At both ends of its stroke, an air cylinder's piston must land softly on the end cover. The same part serves each end, so 20,000 are needed a year.

- Seat on the piston: a 13 mm hub, 2 mm long, between a 24.2 mm disc and a 14.4 mm bead that the part must pass and then stay behind.
- Landing face on the cover: flat, from 16.6 to 24.3 mm in diameter.
- Energy 0.4 J a blow, with up to 10 bar still pushing.
- When the piston starts back, air arrives through the middle of the cover and must reach the piston's whole face at once.
- The part also sets the stroke, so its thickness counts.
- Greased air, -10 to 60 °C.

Polyurethane of 90 Shore A takes repeated blows in a thin section. It is compression moulded, parted at half its thickness.

The ring is 22 mm outside and 2 mm thick, the length of its seat. Its bore, 12.8 mm, grips the 13 mm hub and stretches by about 12% to pass the bead.

Three slots, 4 mm wide and 0.8 deep, run from bore to rim. They let air out over the piston's face while the bumper is still seated. Without them, pressure would act only inside the cover's 16.6 mm opening.

Both faces have slots, so the ring cannot be fitted the wrong way round. The two sets are turned by 60 degrees to each other, which leaves 1.2 mm of rubber under every slot; in line, they would leave 0.4. About 130 mm² bears on the cover. The peak force, estimated at up to 3 kN, has to be tested.

The model, in OpenSCAD:

```openscad
// Bumper. Vented alike on both faces, so it fits either way round; drawn free.

$fn = 96;

hub_d = 13;
// polyurethane, 90 Shore A
bumper_d = 22;
bumper_t = 2;
bumper_grip = 0.1;
// let air past a seated bumper
vent_w = 4;
vent_depth = 0.8;
vents = 3;

module flat_ring(d, bore, thickness) {
    linear_extrude(thickness)
        difference() {
            circle(d = d);
            circle(d = bore);
        }
}

module bumper() {
    difference() {
        flat_ring(bumper_d, hub_d - 2 * bumper_grip, bumper_t);
        for (face = [[0, 0], [bumper_t, 180 / vents]], i = [0 : vents - 1])
            translate([0, 0, face[0]])
                rotate(face[1] + i * 360 / vents)
                    translate([bumper_d / 2, 0, 0])
                        cube([bumper_d - hub_d + vent_w, vent_w, 2 * vent_depth], center = true);
    }
}

bumper();
```
